- This beam carries a vacuum lifter's hanger and also stores vacuum, at least 1.3 L at -78 kPa.
- Datum: middle of its length; left and right as the operator sees them.
- The hook pulls up at the middle with 5 kN.
- A tilt drive pushes up 92 mm to the left with 14.7 kN, or 32 kN when its motor stalls.
- Two uprights pull down, 245 mm to each side. All these parts clamp round the beam; the outer clamps end 285 mm from the middle.
- The clamps leave 62 mm for the beam, front to back.
- Two hose bosses with 15.8 mm pilots enter the operator's face, 122 and 160 mm to the right and 12 mm above the centreline.
- Separate caps close the ends.
- Yearly need: 300.

A closed square tube does both jobs: it gives the clamps flat faces and holds the vacuum. I choose 60 x 60 x 4 mm, which fits the 62 mm space. Sawn to 564 mm, it holds 2,700 mm² x 564 mm = 1.5 L, and 3 mm caps bring it level with the outer clamps.

The left upright takes 14.7 x 337 / 490 + 2.5 = 12.6 kN. At the drive that bends the tube with 12.6 kN x 153 mm = 1.93 kN m, or about 130 MPa on a section modulus of 14,900 mm³. A stalled motor raises this to about 250 MPa. S235 would yield, so the tube is S355.

The only machining is two 16 mm holes through the operator's wall for the bosses. No clamp bolt passes through the tube, so no bolt hole can leak.

CAD program (CadQuery, mm):

```python
"""Top beam. Closed at both ends, it is the main vacuum reservoir."""

import cadquery as cq

BEAM = 60
BEAM_TUBE = (BEAM, BEAM, 4, 6)
TOP_L = 564
BOSS_HOLE = 16
TOP_PORTS, TOP_PORT_RISE = (122, 160), 12


def box_tube(tube, length):
    width, height, wall, corner = tube
    outer = cq.Workplane("XY").box(length, width, height).edges("|X").fillet(corner)
    inner = (
        cq.Workplane("XY")
        .box(length, width - 2 * wall, height - 2 * wall)
        .edges("|X")
        .fillet(corner - wall)
    )
    return outer.cut(inner)


beam = (
    box_tube(BEAM_TUBE, TOP_L)
    .copyWorkplane(cq.Workplane("XZ", origin=(0, -BEAM / 2, 0)))
    .pushPoints([(x, TOP_PORT_RISE) for x in TOP_PORTS])
    .hole(BOSS_HOLE, 2 * BEAM_TUBE[2])
)

result = beam
```
